A quadcopter lands on its four arm tips and hits things with them. Design the piece that protects a tip and serves as its foot; 4,000 a year. Origin: motor axis at the arm's underside, x outward, z up, mm. The arm is 3.5 thick. Its tip narrows from ±3.2 at x 7.8 to ±1.2 at x 11, where it ends. You share the two outer motor screws, M2 x 6 with heads 3.5 across and 1.2 high, at (4.24, ±4.24). They come from below into the motor's thread, z 3.5 to 6.0; live coils start at z 6.5 and must never be touched, even if your piece is crushed. The spinning rotor, 19.4 across, starts at z 6.3. Elsewhere on the craft, screw heads hang down to z -3.2 and must stay off the ground. A hard landing is 100 N on one foot, on concrete, wet or dusty.

Rubbery TPU takes the scrapes and spreads the blow. At 4,000 a year an injection mould makes sense; it parts at the arm's underside, and the outer walls have 1.5° of draft.

The foot reaches 4 mm below the arm, which keeps the lowest screw heads 0.8 mm off the ground. It stands on about 34 mm², so 100 N is 3 MPa at the ground. The arm's tip presses on only about 16 mm² of it, which makes 6 MPa there, still far below the 30 MPa or more at which TPU tears. A rim rises round the tip, with 0.1 mm of play at the end, to 1 mm above the arm and 1.8 mm under the rotor.

The seat under each screw head is 0.8 mm thick. That leaves 1.7 mm of screw in the motor's thread, and if the seat is squeezed to nothing the tip still stops 0.5 mm below the coils. Round the heads the sole is 2.2 mm thick, so they sit 0.2 mm inside it and do not scrape. A shallow groove runs down each flank.

The model, in CadQuery:

```python
"""Arm guard. Rim round the arm's tip and landing foot; the two outer motor screws hold it. The mould parts at the arm's underside.
Here z = 0 is the ground under the foot, and the arm's underside is at z = 4."""

import math
import cadquery as cq

PLATE_T = 2
Z_BELLY = 2
Z_DECK = Z_BELLY + PLATE_T
M2_CLEAR = 2.2
BUTTON_D = 3.5
MOTOR_PCD = 12
ARM_PAD = [(-9, 3.1, 3), (-5.4, 7.5, 2.4), (0, 5.4, 3), (5.4, 7.5, 2.4), (7.8, 3.2, 1.5), (11, 1.2, 1)]
GUARD_BLOCK = [(7.5, 5.4, 0.7), (9.6, 5.4, 1.2), (13, 1.9, 1.2)]
GUARD_GROOVE = [(11.3, 4.4, 0.9)]  # down each flank
GUARD_H, GUARD_SOLE, GUARD_BOSS_D, GUARD_PLAY, GUARD_DRAFT = 8.5, 2.2, 5.8, 0.1, 1.5
GUARD_SEAT = 0.8  # with this seat squeezed to nothing, the screw's tip is still 0.5 under the coils


def outline(corners):
    """A sketch from clockwise corners (x, y, radius)."""
    points = [(x, y) for x, y, _ in reversed(corners)]
    sketch = cq.Sketch().polygon(points + points[:1])
    for x, y, r in corners:
        if r:
            sketch = sketch.vertices(cq.selectors.NearestToPointSelector((x, y, 0))).fillet(r).reset()
    return sketch


def behind(corners):
    return [(x, -y, r) for x, y, r in reversed(corners)]


def polar(r, angle):
    return r * math.cos(math.radians(angle)), r * math.sin(math.radians(angle))


MOTOR_HOLES = [polar(MOTOR_PCD / 2, 45 + 90 * k) for k in range(4)]

holes = [at for at in MOTOR_HOLES if at[0] > 0]
block = outline(GUARD_BLOCK + behind(GUARD_BLOCK))
tip = outline([(0, ARM_PAD[2][1], 0), *ARM_PAD[3:], *behind(ARM_PAD[3:]), (0, -ARM_PAD[2][1], 0)])
deck = cq.Plane(origin=(0, 0, Z_DECK))
sole = cq.Plane(origin=(0, 0, Z_DECK - GUARD_SOLE), xDir=(1, 0, 0), normal=(0, 0, -1))

grooves = (
    cq.Workplane("XY")
    .pushPoints([(x, y) for x, y, _ in GUARD_GROOVE + behind(GUARD_GROOVE)])
    .circle(GUARD_GROOVE[0][2])
    .extrude(GUARD_H)
)
bosses = cq.Workplane(deck).pushPoints(holes).circle(GUARD_BOSS_D / 2).extrude(-GUARD_SOLE)
bridge = cq.Workplane(deck).center(6, 0).rect(5, 2 * holes[0][1]).extrude(-GUARD_SOLE)
arm = cq.Workplane(deck).placeSketch(tip).extrude(GUARD_H, taper=-1).translate((GUARD_PLAY, 0, 0))

guard = (
    cq.Workplane(deck)
    .placeSketch(block)
    .extrude(GUARD_H - Z_DECK, taper=GUARD_DRAFT)
    .union(cq.Workplane(deck).placeSketch(block).extrude(-Z_DECK, taper=GUARD_DRAFT))
    .faces("<Z")
    .edges()
    .chamfer(0.4)
    .cut(grooves)
    .union(bosses.union(bridge))
    .cut(arm)
    .copyWorkplane(cq.Workplane(sole))
    .pushPoints(holes)
    .cboreHole(M2_CLEAR, BUTTON_D + 0.4, GUARD_SOLE - GUARD_SEAT, GUARD_SOLE)
)

result = guard
```
